Needed: the raised deck that covers both bows of a catamaran test model and the gap between them. Two a year.

Measured from the stem (aft) and the centre plane:
- Cross beams 4 mm thick carry it, with their fore faces at 0, 180, 360, 540 and 720 mm, and a bulkhead at 900 to 904 mm. Their tops are level.
- Bulwarks stand outside it. Their inner faces are at ±357 mm from the after end forward to 690 mm, then curve inward on a 2,747 mm radius to ±269 mm at the stem.
- A hand may press on it with 100 N at any point.
- It gets splashed and will be painted.
- It must help keep the two bows square to each other.

Level supports mean a flat deck, and a single sheet across both bows acts as a shear panel that keeps them square. I cut it in one piece from 3 mm plywood by laser, 904 mm long.

The edge follows the bulwarks' inner faces: parallel at 714 mm wide aft, then an arc that is tangent at 690 mm and brings it to 538 mm at the stem. The bulwarks can then be bent round the deck's edge and glued to it, so the deck also sets their curve. At the after end it covers the bulkhead's full 4 mm.

The clear span between beams is 176 mm. A 100 N hand on a strip that wide gives about 17 MPa at 3 mm, which plywood carries along its face grain. Across that grain three thin plies may crack, at about 10 MPa, so the sheet is cut with its face grain fore and aft. 2 mm would more than double the stress. There are no openings, since nothing under this deck needs service.

The model, in CadQuery:

```python
"""Foredeck."""

import math
import cadquery as cq

HULL_Y = 235  # centre plane of each hull
HALF = 125  # half breadth of a hull at the knuckle
SIDE_Y = HULL_Y + HALF
JOINT_X = 900  # routed bows ahead of it, planks on frames behind it
SHOULDER_X, PLAN_R = 690, 2750  # the bulwarks' outer faces turn in from here, on this radius; the deck's edge lies PLANK inside them
PLANK = 3
BULKHEAD_T = 4


def deck_half(x, inset=0):
    """Half breadth of one hull at the knuckle and above it."""
    return HALF - PLAN_R + math.sqrt((PLAN_R - inset) ** 2 - max(SHOULDER_X - x, 0) ** 2)


y0, y1 = HULL_Y + deck_half(0, PLANK), SIDE_Y - PLANK

result = (
    cq.Workplane("XY")
    .moveTo(JOINT_X + BULKHEAD_T, 0)
    .lineTo(JOINT_X + BULKHEAD_T, y1)
    .lineTo(SHOULDER_X, y1)
    .tangentArcPoint((0, y0), relative=False)
    .lineTo(0, 0)
    .mirrorX()
    .extrude(PLANK)
)
```
